A drone's retracting leg hangs under a boom from two clamps, and this is the upper half of one. The boom is a thin laminate tube, eight-sided, 35 mm wide and 50 mm high, with its corners cut off 10 mm each way, edges rounded to 3 mm and a wall of only 1.5 mm, so it must not be crushed. The lower half's top face lies 0.15 mm below the boom's axis and has two M3 threads, 11 mm deep and 21.3 mm to either side of the axis. In a hard landing the leg pulls the clamp down with about 700 N. The hub's plates end 10 mm from the clamp's middle, along the boom. Three hundred a year are wanted.

I shape the saddle as an arch that follows the boom's top and sides, so that the grip is spread over five faces of the thin tube. Milled from 6061-T6, it is 10 mm long, which leaves 5 mm to the hub's plates.

Over the top the arch is 4 mm thick. Each side carries 350 N, so the direct stress there is 350 / 40 = 9 MPa, before bending. At worst the arch bears only on the ends of the boom's top face, 15 mm inward of the screws, and bending adds 350 x 15 / (10 x 4² / 6) = 197 MPa. That makes 206 MPa, and 6061-T6 yields at about 275 MPa, so the arch bears the landing load by itself. But the screws bend it too, until the gap between the halves closes: it yields at about 350 x 275 / 206 = 467 N a side, and a tightened M3 screw can pull with over 1,000 N. So a saddle must first be screwed down on a piece of boom and loaded with 700 N. If the arch stays bent, it must be milled from 7075-T6, which yields at about 500 MPa and is just as stiff. The ears are solid blocks out to 25 mm, with 3.4 mm holes at 21.3 mm and about 2 mm of metal on either side of each. Their tops are at 21 mm, where an M3 x 30 screw reaches about 9 mm into the lower half.

The underside stops 0.15 mm above the boom's axis. That leaves a 0.3 mm gap between the halves, which closes before the screws can crush the tube.

CAD program (CadQuery, mm):

```python
"""Gear saddle."""

import math
import cadquery as cq

M3_CLEAR = 3.4
BOOM_W, BOOM_H, BOOM_FLAT, BOOM_R = 35, 50, 10, 3
GEAR_W = 50
GEAR_T = 10
GEAR_SCREW = 21.3
SADDLE_WALL, SADDLE_EAR = 4, 21
CLAMP_GAP = 0.3  # under a saddle: it closes before the boom is crushed
BOTH = (1, -1)


def octagon(width, height, flat, radius):
    return (
        cq.Workplane("XY")
        .box(GEAR_T, width, height)
        .edges("|X")
        .chamfer(flat)
        .edges("|X")
        .fillet(radius)
    )


def boom_section(inset=0):
    return octagon(BOOM_W - 2 * inset, BOOM_H - 2 * inset, BOOM_FLAT - inset * (2 - math.sqrt(2)), BOOM_R - inset)


below = (
    cq.Workplane("XY", origin=(0, 0, CLAMP_GAP / 2 - BOOM_H))
    .box(2 * GEAR_T, 2 * GEAR_W, BOOM_H, centered=(True, True, False))
)

saddle = (
    boom_section(-SADDLE_WALL)
    .union(cq.Workplane("XY").box(GEAR_T, GEAR_W, 2 * SADDLE_EAR))
    .edges("|X")
    .filter(lambda e: abs(e.Center().z - SADDLE_EAR) < 0.01 and abs(e.Center().y) < GEAR_SCREW)
    .fillet(BOOM_R)
    .cut(boom_section())
    .cut(below)
    .copyWorkplane(cq.Workplane("XY", origin=(0, 0, SADDLE_EAR)))
    .pushPoints([(0, s * GEAR_SCREW) for s in BOTH])
    .hole(M3_CLEAR, SADDLE_EAR)
)

result = saddle
```
